- Front upper cover of a humanoid's trunk, seen by everyone; it carries no load but knocks.
- Datum: x = 0 and y = 0 at the trunk's middle, y forward, z up from the hip-yaw faces.
- Frame plate behind it: front face at y = 72.8, 4.76 thick, with M4 threads at x = ±100, z = 388 and x = ±140, z = 332.
- Belly cover: meets it at z = 300, where the trunk's front is at y = 120.
- Back cover: meets it at y = 8. Side covers: bonded to it at x = ±149.
- Neck opening: at z = 531, its rim 86 wide outside and about 80 inside, the rim's front at y = 47.
- Two computers, 90 W together, stand behind it from z = 320 to 382 and draw air from the front.
- Largest print: 335 × 200 × 300 mm.
- Five a year.

Five covers a year can't pay for a mould, so this one is printed in resin and painted white. Between its seams it measures 298 mm wide, 231 high and 116 deep, which fits the printer in one piece.

The wall is 3 mm, but thins to about 2.2 mm on the slopes beside the neck, near z = 487. It follows a smooth curve from the belly's edge up to the neck. The cover stands well clear of the frame, so four posts 14 mm across grow inward from the wall to the frame plate. Each is bored 8 mm from outside for the screw's head and ends in a foot 5.4 mm thick. An M4 × 10 then has 4.6 mm of thread and stops inside the 4.76 mm plate.

Eight slots of 56 × 5 mm, in two columns from z = 342 to 378, lie in front of the computers. Together they open about 2,200 mm² for the fans.

The part in FreeCAD (millimetres):

```python
"""Chest."""

import math
import FreeCAD as App
import Part
from FreeCAD import Vector

Y = Vector(0, 1, 0)
CLEAR = {2.5: 2.9, 3: 3.4, 4: 4.5, 5: 5.5, 6: 6.6, 8: 9}
COUNTERBORE = {4: 8, 5: 9.5, 6: 11}
PELVIS_HALF_Y = 68
FRAME_T = 4.76
WALL = 3
TORSO = [(89, 160, -108, 104, 4), (180, 160, -110, 108, 4), (300, 167, -117, 120, 4), (365, 180, -120, 124, 3.9), (420, 183, -113, 115, 3.6), (455, 175, -101, 100, 3.2),
         (478, 150, -84, 82, 2.8), (494, 100, -64, 66, 2.4), (510, 60, -49, 55, 2), (531, 43, -39, 47, 2)]  # height, half width, back, front, n
TORSO_SPLIT, TORSO_SEAM, WING_X = 300, 8, 149  # the covers are printed in sections that fit the vat
HIGH_POSTS = [(100, 388), (140, 332)]


def both(spots):
    """Spots, and their mirror images."""
    return [(s * u, v) for u, v in spots for s in (1, -1)]


def on_y(y, spots):
    return [Vector(u, y, v) for u, v in spots]


def drill(points, d, depth):
    """Round holes (or posts) from the points, along Y."""
    return [Part.makeCylinder(d / 2, depth, p, Y) for p in points]


def spline(points, first, last):
    """A cubic spline through the points, one unit of parameter apart, with these end derivatives."""
    n = len(points) - 1
    chain = [(points[0] + first * (1 / 3), 0)]  # each pole is c - g * the next pole
    for i in range(1, n):
        low = 1 / 4 if i == 1 else 1 / 6
        high = 1 / 4 if i == n - 1 else 1 / 6
        c, g = chain[-1]
        pivot = 1 - low - high - low * g
        chain.append(((points[i] - c * low) * (1 / pivot), high / pivot))
    poles = [points[-1], points[-1] - last * (1 / 3)]
    for c, g in reversed(chain[1:]):
        poles.append(c - poles[-1] * g)
    poles += [chain[0][0], points[0]]
    poles.reverse()
    curve = Part.BSplineCurve()
    curve.buildFromPolesMultsKnots(poles, [4] + [1] * (n - 1) + [4], [float(k) for k in range(n + 1)], False, 3)
    return curve.toShape()


def section(z, half, back, front, n):
    """The outline across Z at z. n: 2 is an ellipse, 6 nearly square."""
    mid, edges = (back + front) / 2, []
    turns = [k * math.pi / 400 for k in range(401)]
    for high, side in ((front - mid, 1), (back - mid, -1)):
        fine = [Vector(side * half * math.copysign(abs(math.cos(t)) ** (2 / n), math.cos(t)),
                       mid + high * abs(math.sin(t)) ** (2 / n) * (0 < k < 400), z) for k, t in enumerate(turns)]
        run = [0]
        for a, b in zip(fine, fine[1:]):
            run.append(run[-1] + (b - a).Length)
        points = [fine[0]]
        for k in range(1, 12):
            s = run[-1] * k / 12
            i = sum(r <= s for r in run) - 1
            points.append(fine[i] + (fine[i + 1] - fine[i]) * ((s - run[i]) / (run[i + 1] - run[i])))
        points.append(fine[-1])
        way = Vector(0, math.copysign(run[-1] / 12, high), 0)
        edges.append(spline(points, way, way * -1))
    return Part.Wire(edges)


def even(rows, count):
    """Rows at even steps, on curves that pass through the given ones and never overshoot them."""
    steps = [math.hypot(b[0] - a[0], max(abs(v - u) for u, v in zip(a[1:4], b[1:4]))) for a, b in zip(rows, rows[1:])]
    rates = [[(v - u) / h for u, v in zip(a, b)] for a, b, h in zip(rows, rows[1:], steps)]
    slopes = [rates[0], *([2 * p * q / (p + q) if p * q > 0 else 0 for p, q in zip(a, b)] for a, b in zip(rates, rates[1:])), rates[-1]]
    out = []
    for i in range(count):
        s, k = i * sum(steps) / (count - 1), 0
        while k < len(steps) - 1 and s > steps[k]:
            s, k = s - steps[k], k + 1
        t, h = s / steps[k], steps[k]
        out.append([(1 + 2 * t) * (1 - t) ** 2 * a + t * (1 - t) ** 2 * h * p + t * t * (3 - 2 * t) * b + t * t * (t - 1) * h * q
                    for a, b, p, q in zip(rows[k], rows[k + 1], slopes[k], slopes[k + 1])])
    return out


def upright(rows, wall=0.0, count=20):
    """A smooth solid along Z through rows (height, half width, back, front, n). With wall: the room inside, which runs past the open ends."""
    if wall:
        near = [(rows[max(k - 1, 0)], rows[min(k + 1, len(rows) - 1)]) for k in range(len(rows))]
        rows = [[r[0], *(r[i] + wall * math.hypot(1, (b[i] - a[i]) / (b[0] - a[0])) * (-1 if i % 2 else 1) for i in range(1, 4)), r[4]]
                for r, (a, b) in zip(rows, near)]
        rows[0][0] -= 1
        rows[-1][0] += 1
    return Part.makeLoft([section(*r) for r in even(rows, count)], True, False, False, 8)


def slot(x, y, z, length, width, depth):
    """A slot along X, centred on (x, z), that runs from y along Y."""
    r = width / 2
    a, b = x - length / 2 + r, x + length / 2 - r
    edges = [
        Part.LineSegment(Vector(a, y, z - r), Vector(b, y, z - r)).toShape(),
        Part.Arc(Vector(b, y, z - r), Vector(b + r, y, z), Vector(b, y, z + r)).toShape(),
        Part.LineSegment(Vector(b, y, z + r), Vector(a, y, z + r)).toShape(),
        Part.Arc(Vector(a, y, z + r), Vector(a - r, y, z), Vector(a, y, z - r)).toShape(),
    ]
    return Part.Face(Part.Wire(edges)).extrude(Y * depth)


FRAME_Y = PELVIS_HALF_Y + FRAME_T
POST_D = 14
POST_FOOT = 5.4

# the shell, with the posts left standing in the room inside
posts = drill(on_y(FRAME_Y, both(HIGH_POSTS)), POST_D, 100)
room = upright(TORSO, wall=WALL, count=28).cut(posts)
part = upright(TORSO, count=28).cut(room)

block = Part.makeBox(2 * WING_X, 200 - TORSO_SEAM, 600 - TORSO_SPLIT, Vector(-WING_X, TORSO_SEAM, TORSO_SPLIT))
part = part.common(block)

# screw holes through the posts
part = part.cut(drill(on_y(FRAME_Y, both(HIGH_POSTS)), CLEAR[4], POST_FOOT))
part = part.cut(drill(on_y(FRAME_Y + POST_FOOT, both(HIGH_POSTS)), COUNTERBORE[4], 100))

# air inlets
part = part.cut([slot(x, 90, z, 56, 5, 50) for x, z in both([(42, z) for z in (342, 354, 366, 378)])])

result = part.removeSplitter()
Part.show(result)
```
